A water cannon with a DN100 PN16 flange, 220 mm across with eight M16 studs on a 180 mm circle, has to stand on the 10 mm steel top of a robot's pedestal, and this piece between them holds the studs. A 114.3 mm water pipe comes up through the middle, and the pedestal's top has a 124 mm hole for it, and eight of 18 mm under the studs, 22.5° to either side of the robot's long and cross axes. The jet tips the flange with 1.46 kN m, and water at 1.6 MPa lifts it with 12.6 kN; the place is wet, the studs must come out for a change of cannon, and 30 are needed a year.

Each stud sees 12.6 / 8 = 1.6 kN from the water and 4 × 1.46 / (8 × 0.18) = 4.1 kN from the tipping moment. At 5.7 kN an M16 is lightly loaded, so the thread's length matters more than its strength. The pedestal's 10 mm top is too thin for M16, and nuts under it would be out of reach.

The seat is therefore a ring of mild steel, 17 mm thick, welded on top. It gives the studs 16 mm of thread, one diameter, with 1 mm left below. It is turned to the flange's 220 mm outside and bored 118 mm, which clears the pipe by 1.85 mm all round. The eight holes are drilled in a jig and tapped right through.

The part in build123d (millimetres):

```python
"""Monitor seat."""

import math
from build123d import *

FLANGE_D = 220
FLANGE_PCD = 180
FLANGE_BOLTS = 8
SEAT_T = 17
HIGH = (Align.CENTER, Align.CENTER, Align.MAX)
UP = (0, 0, 1)


def sin(angle):
    return math.sin(math.radians(angle))


def cos(angle):
    return math.cos(math.radians(angle))


def at(origin, z=UP, x=None):
    return Plane(origin, x_dir=x, z_dir=z).location


def circle_of(pcd, count, first=0):
    return [(pcd / 2 * cos(first + 360 * k / count), pcd / 2 * sin(first + 360 * k / count)) for k in range(count)]


def spin(*outline):
    """Revolves corners (diameter, z) about Z. A third number is the chamfer of that corner."""
    points = []
    for k, (d, z, *edge) in enumerate(outline):
        here = Vector(d / 2, z)
        neighbours = [Vector(o[0] / 2, o[1]) for o in (outline[k - 1], outline[(k + 1) % len(outline)])]
        points += [here + (n - here).normalized() * edge[0] for n in neighbours] if edge else [here]
    with BuildSketch(Plane.XZ) as section:
        Polygon(*[(p.X, p.Y) for p in points], align=None)
    revolve(section.sketch, Axis.Z)


def bore(d, places, depth, mode=Mode.SUBTRACT):
    """Holes that go in at each place, against its Z."""
    with Locations(*places):
        Cylinder(d / 2, depth, align=HIGH, mode=mode)


def on_face(points, z, way=UP):
    return [at((x, y, z), way) for x, y in points]


with BuildPart() as seat:
    spin((118, 0), (FLANGE_D, 0), (FLANGE_D, SEAT_T, 1), (118, SEAT_T, 1))
    bore(16, on_face(circle_of(FLANGE_PCD, FLANGE_BOLTS, 22.5), SEAT_T), SEAT_T)  # M16

result = seat.part
```
